On a drone's deck, two turn-buttons hold the hatches. Each must keep turning by hand after its M3 screw is done up tight, so something has to take the screw's clamping force in place of the button.

Heights are from the post that the screw goes into:
- The post's top is at 0. An M3 insert of 4 mm outside diameter is flush with it.
- The deck's outer face is at 2.1 mm, with a 4.5 mm hole.
- The button reaches from 2.6 to 7.6 mm and will be bored to suit.
- Under it lies an O-ring, 5 mm inside and 1.5 mm thick, squeezed to 1.2 mm. It pushes the button up against the screw's 5.7 mm head.
- Clamping force about 500 N.
- Rain and dust. We need 300 a year.

This is a spacer round an M3 screw. It has to pass the 4.5 mm hole in the deck and the 5 mm O-ring, so drawn brass tube of 4 mm outside and 3.2 mm bore fits, and sawing is the only work on it. Brass doesn't rust.

At 4 mm it matches the insert and stands on its metal end. The screw then pulls insert and bush together and puts no lasting load on the post. The wall has 4.5 mm² of section, so 500 N gives 110 MPa, which hard-drawn brass carries.

The length is 7.6 mm, level with the button's top. A shorter bush would let the screw pinch the button. A longer one would let the button rise, and with 0.3 mm more the O-ring would lose its grip and the button would turn by itself.

The part in CadQuery (millimetres):

```python
"""Button bush."""

import math
import cadquery as cq

BOND = 0.15  # glue line to a skin
HULL_WALL = 1.7
DECK_SLOPE = 2
POST_D = 14


def tan(angle):
    return math.tan(math.radians(angle))


SKIN = HULL_WALL + BOND  # from the outside of the fuselage to what is bonded into it
POST_UNDER = round(SKIN + POST_D / 2 * tan(DECK_SLOPE), 1)
BUTTON = (-14, 26, 12, 5)
BUTTON_LIFT = 0.5
BUTTON_BUSH = (4, 3.2, round(POST_UNDER + BUTTON_LIFT + BUTTON[3], 2))  # the screw is tightened on this, and the button turns round it


def make_button_bush():
    return tube(*BUTTON_BUSH)


def tube(outside, inner, length):
    return cq.Workplane("XY").circle(outside / 2).circle(inner / 2).extrude(length)


result = make_button_bush()
```
